- Top of a robot's upper arm: covers two sensor gears and carries the arm in bearings.
- Datum: motor shaft axis at the gearbox face, z up, y forward.
- Sits at z = 3 on an oval plate, 48 mm wide, y = −30.5 to 34.5. Gearbox boss: 12 mm across, to z = 6. Four M3 heads at x = ±13.4, y = 0.75 and −14.75.
- Gears, 23 mm across: on the axis to z = 10.5; at y = 21 to z = 9.7, with a 6 mm shaft to z = 13.6.
- A 22 mm hub, z = 10.5 to 27.5, stays still while the cap turns ±90°. A key must reach its screw at z = 15.5 from behind; the screw's head stands out to 11.9 mm from the axis.
- Bearings of 30 mm bore at z = 18–22 and 28–32, in a slab whose underside is at z = 18.
- M3 fixing screws go down at x = ±18.5, y = 10.
- Bending 3.3 N m. Twenty a year.

The cap is an oval body up to z = 13 with a hollow neck on top. It is printed solid in PETG with the neck upright, because the bearing seat is then turned to 30.03 mm and must not cut into infill. A 12.1 mm reamed hole centres it on the gearbox boss, so neck and shaft share one axis.

The neck's 25 mm bore leaves 1.5 mm round the hub, but only 0.6 mm at its screw's head, and a wall of 2.5 mm under the bearings. Below z = 18 it widens to 32 mm, which gives the lower bearing a shoulder.

The key's window lies in that thicker part, 4 mm high and 85° wide. The remaining section has a modulus of about 930 mm³ in its weakest direction, so 3.3 N m gives about 3.5 MPa, low even across printed layers.

A 23.8 mm pocket under a 2.8 mm roof holds the sensor gear, and its shaft shows through a 7 mm hole. Five angle marks stand on the top face. The fixing screws' counterbores open to the sides.

CAD program (CadQuery, mm):

```python
"""Twist cap. Centred on the gearbox's boss. Its neck stands in the slab's two bearings."""

from math import cos, radians, sin
import cadquery as cq

SEAT_TIGHT = 0.03  # on the diameter, where a bearing or dowel is pressed
LEAD = 0.5  # lead-in chamfer
M3_CLEAR = 3.4
HEAD_ROOM = 6.4  # counterbore of an M3 pan head
CLAMP_PLAY = 0.1
OFFSET = 7
SHAFT_D = 6
MOTOR_BOSS_D, MOTOR_BOSS_H = 12, 6
MOTOR_RING = 31
MOTOR_HOLES = [(MOTOR_RING / 2 * cos(radians(a)), MOTOR_RING / 2 * sin(radians(a)) - OFFSET) for a in (30, 150, 330, 210)]
MOTOR_PLATE = 3  # under the motor's screws
MODULE = 1
TEETH = 21  # twist takes 180 of its potentiometer's 300 degrees
POT_CENTRES = MODULE * TEETH
HUB_SCREW = (6.2, 5)
HUB_Z = 10.5
TICK_W, TICK_DEPTH = 0.9, 0.6  # angle marks
BLOCK_DROP = 48
MOUNT_H = 19
TWIST_DROP = 85  # gearbox face below the shoulder
OVAL_W, OVAL_Y = 48, (-30.5, 34.5)
CAP_H = 10
CAP_T = 2.8
CAP_SEAT = 5
MOUNT_TOP = TWIST_DROP - BLOCK_DROP
NECK_D, NECK_BORE = 32, 25
NECK_WINDOW, KEY_ROOM = (210, 295), 4  # angles and height of the window at the back for the clamp screw's key
TWIST_BEARING, TWIST_BEARING_Z = (30, 37, 4), (MOUNT_TOP - MOUNT_H, 28)  # two of size 6706 between the cap's neck and the slab
CAP_SCREWS = [(-18.5, 10), (18.5, 10)]


def level(z):
    """A horizontal workplane at height z."""
    return cq.Workplane("XY", origin=(0, 0, z))


def polar(r, angle):
    return r * cos(radians(angle)), r * sin(radians(angle))


top, (inside, _, width), (lower, upper) = MOTOR_PLATE + CAP_H, TWIST_BEARING, TWIST_BEARING_Z

cap = (
    level(MOTOR_PLATE)
    .center(0, sum(OVAL_Y) / 2)
    .slot2D(OVAL_Y[1] - OVAL_Y[0], OVAL_W, 90)
    .extrude(CAP_H)
    .faces(">Z")
    .edges()
    .chamfer(1)
)
cap = cap.union(level(top).circle(NECK_D / 2).extrude(lower - top))
cap = cap.union(level(lower).circle((inside + SEAT_TIGHT) / 2).extrude(upper + width - lower))

cap = cap.cut(level(upper + width).circle(NECK_BORE / 2).extrude(-(upper + width - MOTOR_BOSS_H + 0.4)))
cap = cap.faces(">Z").edges().chamfer(LEAD)
cap = cap.cut(level(MOTOR_PLATE).circle((MOTOR_BOSS_D + CLAMP_PLAY) / 2).extrude(MOTOR_BOSS_H))
cap = cap.faces("<Z").edges("%CIRCLE").edges(cq.selectors.RadiusNthSelector(0)).chamfer(LEAD)

cap = cap.cut(
    level(MOTOR_PLATE).center(0, POT_CENTRES).circle((MODULE * (TEETH + 2) + 0.8) / 2).extrude(CAP_H - CAP_T)
)
cap = cap.cut(level(MOTOR_PLATE).pushPoints(MOTOR_HOLES).circle(HEAD_ROOM / 2).extrude(3))

# a key reaches the clamp screw round the middle of the travel
cap = cap.cut(
    level(HUB_Z + HUB_SCREW[1])
    .polyline([(0, 0), *(polar(NECK_D, angle) for angle in NECK_WINDOW)])
    .close()
    .extrude(KEY_ROOM / 2, both=True)
)

cap = cap.cut(level(top).center(0, POT_CENTRES).circle((SHAFT_D + 1) / 2).extrude(-CAP_H))
cap = cap.copyWorkplane(level(top)).pushPoints(CAP_SCREWS).cboreHole(M3_CLEAR, 7, CAP_H - CAP_SEAT)
for x, y in CAP_SCREWS:
    cap = cap.cut(level(top).center(1.5 * x, y).rect(abs(x), 7).extrude(CAP_SEAT - CAP_H))

cap = cap.cut(level(top).polarArray(20, 180, 180, 5).rect(4, TICK_W).extrude(-TICK_DEPTH))

result = cap
```
